- The link at the root of a robot hand's thumb. It swings on the carpus to oppose the thumb, and carries the thumb's metacarpal on a second, crossed axis.
- Datum: the opposition axis is X, with X = 0 midway between the carpus's cheeks. Z points out to the thumb, Y to the hand's back.
- Carpus: two cheeks 9.5 mm apart, with a fixed 3 mm dowel on X. Range 0 to 65 degrees, with stops.
- Metacarpal: a round base 9 mm wide, radius 4, on a 3 x 16 mm dowel along Y through X = -10.5, Z = 15. It swings 22 and 20 degrees about a line 55 degrees from -X.
- The opposing tendon, 0.4 mm braid, ends near (-17, -9.3, 15) and pulls up to 88 N, mainly toward -Z and 25 degrees to the palm. Its direction shifts as the thumb swings: seen from this part, from about 10 degrees to the palm at rest to nearly 50 at full opposition.
- Two return springs are fixed here: a 1.5 mm strand at X = -2, 6.8 mm behind the opposition axis, and a 1 mm wire at Y = 0, 4.2 mm from the second axis. At rest the strand's bores, here and in the carpus, each lean 12 degrees from Z to the palm; the wire is straight, 37 degrees from -X.
- A stay cord ties on at (3, -3.5, 8).
- 10 a year.

Two crossed joints within 15 mm leave no room for a bolted assembly, so this is one powder-printed piece of PA12.

Its base is 9 mm wide with a 3.1 mm eye, which runs free on the carpus's dowel. Shoulders above the base meet the carpus at 0 and 65 degrees. The metacarpal's seat lies between two cheeks, reamed to 2.95 mm so that they grip their dowel.

The tendon's pull is the hard case. The palm-side cheek is 4.8 mm thick against 3 mm for the other, and carries a barrel along the pull. The tendon enters a 1 mm bore through a mouth rounded to R3. It ends in a glued 2.2 mm knot, in a pocket at the far end. The knot bears on 3.2 mm of nylon: 88 N over 3 mm² is 29 MPa.

Both springs sit in blind drilled bores, and open slots let them bend past the dowels. The outer edges are bevelled under the skin.

The stay cord's 1 mm hole runs right through to the back, 10.9 mm in all, and the cord is knotted there. A blind hole that ends at Y = -2 would be only 1.9 mm deep, too short to tie a cord in. The hole leans 14 degrees from Y toward the base, which leaves 1.2 mm of nylon beside the 1 mm wire's bore; straight along Y it would leave 0.57 mm.

The part in CadQuery (millimetres):

```python
"""Trapezium."""

import math
import cadquery as cq


class Bow:
    """The return spring of a CMC joint: a straight NiTi wire behind the pin, which carries no other load. It is tacked in a bore of one bone,
    so that it cannot walk, and slides in the other. None is fixed in the carpus: once the pin is drawn, it comes off with its small bone."""

    def __init__(self, d, free, grip, behind, preset, at):
        self.d = d
        self.free = free        # it bends over this length each side of the axis
        self.grip = grip        # its length in the bore it is tacked in
        self.behind = behind    # distance of the bores' lines from the axis
        self.preset = preset    # angle between the bores, which bends it further than straight and so presses the bone on its stop
        self.at = at            # in the joint's frame


THUMB_FLEX = 22
THUMB_OPPOSE = 65
LEAD_IN = 0.3
DOWEL_PRESS = 0.05                     # the seats of the solid ISO 2338 dowels are reamed this much under size
TIE_D = 1
BELL_R = 3
SEAT_R = 4
SEAT_W = 9
SEAT_PLAY = 0.3
SEAT_SIDE = 0.25
SHOULDER = 6.5
CMC_PIN = 3
CMC_PLAY = 0.1
CHEEK_R = 4.3
CHEEK_T = 3
CMC_SEAT, SADDLE_HALF = CMC_PIN - DOWEL_PRESS, SEAT_W / 2 + SEAT_SIDE + CHEEK_T
THUMB_WIRE = Bow(1, 10, 5.5, 4.2, 0, cq.Location((0, 0, 0), (1, 0, 0), 18))   # it centres the joint
SADDLE_WIRE = Bow(1.5, 9, 6.5, 6.8, 24, cq.Location((-2, 0, 0)))
BOW_PLAY, BOW_SIDE, BOW_END = 0.2, 0.4, 0.5          # a wire's play in its bores, each side in its slot, and beyond its tacked end
SADDLE_ANGLE, SADDLE_OUT, SADDLE_UP = 55, 15, 10.5   # the metacarpal's angle to the thumb's opposition axis; its flexion axis, out from and along that axis
SADDLE_BODY = [(-16, 11.5), (-12, 5.2), (5.5, 5.2), (6.5, 9.2), (-1.5, 18.6), (-5, 19)]   # the trapezium's side view: along and across that axis
HORN_AT, HORN_R = (9.3, -5.3, 3.7), 2.6              # a horn on its front cheek carries the opposing tendon's anchor, from the flexion axis
HORN_T, HORN_FOOT, HORN_FOOT_R = 4.8, (0.5, -0.8), 6   # that cheek is thicker, and has a broad foot in the body
HORN_AIM, HORN_BARREL = (34, 25), (6, 6)             # the anchor is a barrel along the tendon's pull: its turn in the cheek's plane and out of it; its size
KNOT_ROOM, HORN_BELL = (3, 2.8), 30                  # the pocket for the knot in its far end, outside the joint; its mouth is rounded through that angle
STAY_TOP = (3, -3.5, 8)


def sin(a):
    return math.sin(math.radians(a))


def cos(a):
    return math.cos(math.radians(a))


def tan(a):
    return math.tan(math.radians(a))


SADDLE = cq.Location(cq.Plane((-SADDLE_UP, 0, SADDLE_OUT), (0, -1, 0), (-cos(SADDLE_ANGLE), 0, sin(SADDLE_ANGLE))))   # in the trapezium


def placed(body, at):
    return cq.Workplane(obj=body.val().moved(at))


def rod(a, b, d):
    """A bore, or a round boss, from a to b."""
    a, b = cq.Vector(a), cq.Vector(b)
    return cq.Workplane(obj=cq.Solid.makeCylinder(d / 2, (b - a).Length, a, b - a))


def lead_in(mouth, inward, d, size=LEAD_IN):
    return cq.Workplane(obj=cq.Solid.makeCone(d / 2 + size, d / 2 - 0.1, size + 0.1, cq.Vector(mouth), cq.Vector(inward)))


def across(corners, half):
    """Extrudes a side profile (y, z) from -half to half."""
    return cq.Workplane("YZ", origin=(-half, 0, 0)).polyline(corners).close().extrude(2 * half)


def through(corners, half):
    """Extrudes a front profile (x, z) from -half to half."""
    return cq.Workplane("XZ", origin=(0, half, 0)).polyline(corners).close().extrude(2 * half)


def stadium(plane, a, ra, b, rb):
    """Two circles and their outer tangents."""
    dx, dy = b[0] - a[0], b[1] - a[1]
    heading, open_by = math.degrees(math.atan2(dy, dx)), math.degrees(math.acos((ra - rb) / math.hypot(dx, dy)))

    def on(centre, r, angle):
        return centre[0] + r * cos(heading + angle), centre[1] + r * sin(heading + angle)

    return (
        plane.moveTo(*on(a, ra, open_by))
        .threePointArc(on(a, ra, 180), on(a, ra, -open_by))
        .lineTo(*on(b, rb, -open_by))
        .threePointArc(on(b, rb, 0), on(b, rb, open_by))
        .close()
    )


def trumpet(d, length, angle):
    """A bore along -z whose mouth is rounded all round."""
    run, rise = BELL_R * sin(angle), BELL_R * (1 - cos(angle))
    return (
        cq.Workplane("XZ")
        .moveTo(0, -length)
        .lineTo(d / 2, -length)
        .lineTo(d / 2, -run)
        .tangentArcPoint((d / 2 + rise, 0), relative=False)
        .lineTo(d / 2 + rise, 1)
        .lineTo(0, 1)
        .close()
        .revolve(360, (0, 0, 0), (0, 1, 0))
    )


def cmc_base(flex, extend, top):
    """A round base for a seat; its shoulders meet the seat's rim at both ends of the range."""
    def shoulder(side, angle, r):
        return side * r * cos(angle), r * sin(angle) + 0.02

    boss = rod((-SEAT_W / 2, 0, 0), (SEAT_W / 2, 0, 0), 2 * SEAT_R).edges("%CIRCLE").chamfer(LEAD_IN)
    return boss.union(across([(0, 0.02), shoulder(1, extend, SHOULDER), (SHOULDER * cos(extend), top), (-SHOULDER * cos(flex), top), shoulder(-1, flex, SHOULDER)], SEAT_W / 2))


def cmc_eye():
    """The bore in a base, which runs on the pin."""
    eye = rod((-SEAT_W, 0, 0), (SEAT_W, 0, 0), CMC_PIN + CMC_PLAY)
    for side in (-1, 1):
        eye = eye.union(lead_in((side * SEAT_W / 2, 0, 0), (-side, 0, 0), CMC_PIN + CMC_PLAY))
    return eye


def cmc_seat():
    w = SEAT_W / 2 + SEAT_SIDE
    right, top = (w - 0.1, CHEEK_R - 1.3), (w + LEAD_IN + 0.1, CHEEK_R + 0.1)
    return (
        cq.Workplane("XY")
        .box(2 * w, 24, 12, centered=(True, True, False))
        .union(rod((-w, 0, 0), (w, 0, 0), 2 * (SEAT_R + SEAT_PLAY) + 0.1))
        .union(through([right, top, (-top[0], top[1]), (-right[0], right[1])], CHEEK_R))   # lead-in between the cheeks
    )


def cmc_pin_hole(face):
    """Through both cheeks."""
    return rod((-SADDLE_HALF - 1, 0, 0), (face + 1, 0, 0), CMC_SEAT).union(lead_in((face, 0, 0), (-1, 0, 0), CMC_SEAT))


def bow_point(w, side, along, flex=0, inward=0):
    """(y, z) on the line of a wire's bore: side 1 in the moving bone, -1 in the fixed one."""
    a, e = w.preset / 2 + flex, w.behind - inward
    return e * cos(a) - along * sin(a), side * (e * sin(a) + along * cos(a))


def bow_room(w, side, flex, back=14):
    """A wire's blind bore, and the slot in which it bends past the pin."""
    half, r = (w.preset + flex) / 2, (w.d + BOW_PLAY) / 2 + 0.1
    hub = w.behind / cos(half) - (w.free + w.behind * tan(half)) * tan(half / 2) - r
    mouth, far = bow_point(w, side, w.free, inward=r), bow_point(w, -side, w.free, flex, r)
    slot = across([mouth, (hub * cos(flex / 2), -side * hub * sin(flex / 2)), far, (back, far[1]), bow_point(w, side, w.free, inward=w.behind - back)], w.d / 2 + BOW_SIDE)
    bore = rod((0, *bow_point(w, side, w.free - 0.3)), (0, *bow_point(w, side, w.free + w.grip + BOW_END)), w.d + BOW_PLAY)   # a little past the mouth
    return placed(slot.union(bore), w.at)


HORN_FACE = SADDLE_HALF - CHEEK_T + HORN_T
HORN_EYE = (
    cq.Location(HORN_AT)
    * cq.Location((0, 0, 0), (1, 0, 0), 180 - HORN_AIM[0])
    * cq.Location((0, 0, 0), (0, 1, 0), HORN_AIM[1])
    * cq.Location((0, 0, HORN_BARREL[1] / 2))
)   # at the barrel's mouth, z out of it along the tendon
KNOT_FLOOR = KNOT_ROOM[1] - HORN_BARREL[1]


def make_trapezium():
    """The thumb's saddle: it swings in the carpus to oppose the thumb, and carries the metacarpal's seat across that axis."""
    w, (x0, z0), (x1, z1) = SADDLE_HALF, *SADDLE_BODY[3:5]
    ridge = cq.Location(cq.Plane((x0, 0, z0), (x0 - x1, 0, z0 - z1), (z1 - z0, 0, x0 - x1)))
    eye = SADDLE * HORN_EYE

    p = through(SADDLE_BODY, w)
    p = p.intersect(across([(-2.2, 5.2), (SHOULDER, 5.2), (w, 8), (w, 15), (4.5, 20), (-3, 20), (-w, 15), (-w, 12.5), (-3, 7)], 20))   # it tapers to the base
    for side, flat in ((-1, 2), (1, 4.5)):   # its outer edges are bevelled under the skin
        bevel = across([(side * flat, 0.1), (side * (w + 1), 0.1), (side * (w + 1), -0.6 * (w + 1 - flat))], 20)
        p = p.cut(placed(bevel, ridge))

    p = p.union(cmc_base(THUMB_OPPOSE, 0, 8))
    p = p.union(placed(rod((-w, 0, 0), (w, 0, 0), 2 * CHEEK_R), SADDLE))
    p = p.cut(placed(cmc_seat(), SADDLE))

    horn = (
        stadium(cq.Workplane("YZ", origin=(w - CHEEK_T, 0, 0)), HORN_FOOT, HORN_FOOT_R, HORN_AT[1:], HORN_R)
        .extrude(HORN_FACE - (w - CHEEK_T))
        .faces("|X")
        .edges()
        .chamfer(LEAD_IN)
    )
    barrel = rod((0, 0, 0), (0, 0, -HORN_BARREL[1]), HORN_BARREL[0]).edges("%CIRCLE").chamfer(2 * LEAD_IN)
    p = p.union(placed(horn, SADDLE)).union(placed(barrel, eye))

    p = p.cut(placed(cmc_pin_hole(HORN_FACE), SADDLE))
    p = p.cut(placed(rod((0, 0, KNOT_FLOOR), (0, 0, -HORN_BARREL[1] - 2), KNOT_ROOM[0]), eye))
    p = p.cut(placed(trumpet(TIE_D, HORN_BARREL[1], HORN_BELL), eye))
    stay = cq.Vector(STAY_TOP)
    p = p.cut(rod(stay - cq.Vector(0, 2, -0.5), stay + cq.Vector(0, 12, -3), TIE_D))   # the stay is knotted at the back; its hole leans clear of the thumb wire's bore
    p = p.cut(placed(bow_room(THUMB_WIRE, -1, THUMB_FLEX), SADDLE))
    p = p.cut(bow_room(SADDLE_WIRE, 1, THUMB_OPPOSE))
    return p.cut(cmc_eye())


result = make_trapezium()
```
